- Housing of the terminal for a panel's incoming 16 mm² earth wire; first in a row on a 35 mm rail.
- Datum: rail's middle (y) and face (z), in mm.
- Copper bar: 2 thick, underside at z 22, 30 long, 6 wide, but 9.9 wide over the middle 5.
- Ten metal feet under the bar grip the rail and carry the terminal. They need the space over the rail below z 10.2, to 19.3 either side. Their stems, 5 wide in y, rise from there to the bar's middle.
- Two steel clamps, 10 wide and 8 long, at y ±8. They hang 12.2 below the bar's top when open.
- Their M4 screws stand 12 above the bar's top, plus heads 8 × 3.1. Screws must not fall out; torque 1.2 N m.
- Right neighbour: an open-sided terminal that this one closes. Its profile is 43 wide, 32 high at the edges, sloping to 23 wide at z 41.
- A channel for plug-in bridges runs along the top of the row, at y 0: 4.4 wide and 9 deep.
- Left: an end cover with 2 mm pegs at y ±19, z 26.4.
- 1,000 a year.

Metal feet carry this terminal, so the housing only has to hold, guide and insulate. It is moulded in flame-retardant PA6, open on the left so that bar, clamps and screws go in as one set; the end cover then shuts it.

The width is 12 mm: 10.1 for the clamps and 1.9 for the closed wall. That wall has the neighbour's profile, and so covers its open side.

Each clamp has a cell 8.3 mm long for its 8 mm, which stops it from turning under the screw's torque. The cell's roof is at z 39.25, just above the raised screw head at 39.1. The 6 mm holes above let a screwdriver in but keep the 8 mm heads captive.

The bar lies in a slot 2.1 mm high at the open side. Draft narrows the slot to 1.96 mm at the far edge of the bar's 6 mm ends, so the 2 mm bar needs a light push at the last. Below the cells the housing is hollow and open to the rail, 41.4 mm wide and 10.45 high, which clears the feet. Wire mouths lead in from both ends. Two bosses with 2 mm holes take the cover's pegs.

The model, in OpenSCAD:

```openscad
// Main earth terminal. For the supply's 16 mm2.

$fn = 96;

cage_w = 10;
cage_l = 8;
cage_screw_l = 12;
cage_h = 12.2;
term_h = 43;
term_d = 41;
main_earth_w = 12;
term_slope = [[term_h / 2, 32], [11.5, term_d]];  // y and z of the sloping face's lower and upper edge
main_screw_y = 8;
main_earth_well = 6;
bridge_channel = [4.4, 9];
term_t = 1.2;
term_play = 0.15;
term_peg_d = 2;
term_pegs = [for (s = [1, -1]) [s * 19, 26.4]];
bar_end = 7;
bar_t = 2;
bar_z = 22;
bar_top = bar_z + bar_t;
least_draft = 0.6;  // degrees, in bores and on ribs
head_h = 3.1;
eps = 0.01;

// The roof of the hollow between the rail and the cages' cells.
bay_top = bar_top - cage_h - term_play - term_t;

side = -main_earth_w / 2;             // x of the open side
floor_x = cage_w + 0.1 + side;        // x of the cells' floor
cell = cage_l + 2 * term_play;
near = main_screw_y - cell / 2;
far = main_screw_y + cell / 2;
deep = bay_top + term_t;
roof = bar_top + cage_screw_l + head_h + term_play;
funnel = bar_z + 1.1;
edge = term_slope[0][0];
low = term_slope[0][1];
top = term_slope[1][0];
high = term_slope[1][1];
rise = (high - low) / (edge - top);

function unit(v) = v / norm(v);

// A convex polygon; the third number of a point rounds that corner.
module outline(points) {
    n = len(points);
    hull()
        for (i = [0 : n - 1]) {
            p = [points[i][0], points[i][1]];
            r = points[i][2];
            before = points[(i + n - 1) % n];
            after = points[(i + 1) % n];
            u = unit([before[0], before[1]] - p);
            v = unit([after[0], after[1]] - p);
            translate(p + (u + v) * r / abs(cross(u, v)))
                circle(r);
        }
}

// Extrudes a convex (y, z) profile along x; with draft, in degrees, it narrows toward end.
module raised(start, end, draft = least_draft) {
    step = sign(end - start) * eps;
    rotate([90, 0, 90])
        hull() {
            translate([0, 0, min(start, start + step)])
                linear_extrude(eps)
                    children();
            translate([0, 0, min(end, end - step)])
                linear_extrude(eps)
                    offset(delta = -abs(end - start) * tan(draft))
                        children();
        }
}

// A pocket from the open side to the floor.
module pocket(w, h, z, r = 0, draft = least_draft) {
    raised(side - eps, floor_x, draft)
        translate([0, z])
            offset(r = r)
                square([w - 2 * r, h - 2 * r], center = true);
}

module housing_block() {
    raised(side, -side)
        polygon([
            [edge, 0], [edge, low], [top, high],
            [-top, high], [-edge, low], [-edge, 0]
        ]);
}

// Cell for a cage and its screw's captive head, with the wire funnel.
module cage_cell() {
    raised(side - eps, floor_x)
        outline([[near, deep, 0.3], [far, deep, 0.3], [far, roof, 0.3], [near, roof, 0.3]]);
    raised(side - eps, floor_x)
        outline([
            [main_screw_y, deep, 0.3], [edge + term_t, deep, 0.3],
            [edge + term_t, funnel, 0.3], [main_screw_y, funnel, 0.3]
        ]);
}

module shoulder() {
    raised(side - eps, floor_x)
        outline([
            [far + term_t, bar_top + term_t, 0.5],
            [edge - term_t, bar_top + term_t, 0.5],
            [edge - term_t, low - term_t / 2, 0.5],
            [far + term_t, low - term_t / 2 + rise * (edge - far - 2 * term_t), 0.8]
        ]);
}

difference() {
    union() {
        difference() {
            housing_block();
            for (m = [0, 1])
                mirror([0, m, 0]) {
                    cage_cell();
                    shoulder();
                }
        }
        for (p = term_pegs)
            raised(floor_x + eps, side)
                translate(p)
                    circle(d = term_peg_d + 2);
    }

    for (p = term_pegs)
        raised(side - eps, floor_x)
            translate(p)
                circle(d = term_peg_d);

    // shaft for the feet's stems and the bar's wide middle
    pocket(2 * (near - term_t), term_d, term_d / 2 + bay_top - term_t);

    // slot for the bar
    pocket(2 * (main_screw_y + bar_end + term_play), bar_t + 0.1, bar_z + bar_t / 2, draft = 0.5);

    // screwdriver wells
    for (s = [1, -1])
        translate([(side + floor_x) / 2, s * main_screw_y, roof - term_t])
            cylinder(d = main_earth_well, h = term_d - roof + term_t + eps);

    // channel for a plug-in bridge
    raised(-side + eps, floor_x - eps)
        translate([0, term_d])
            square([bridge_channel[0], 2 * bridge_channel[1]], center = true);

    // hollow toward the rail
    pocket(term_h - 1.6, 2 * bay_top, 0, r = 0.5);
}
```
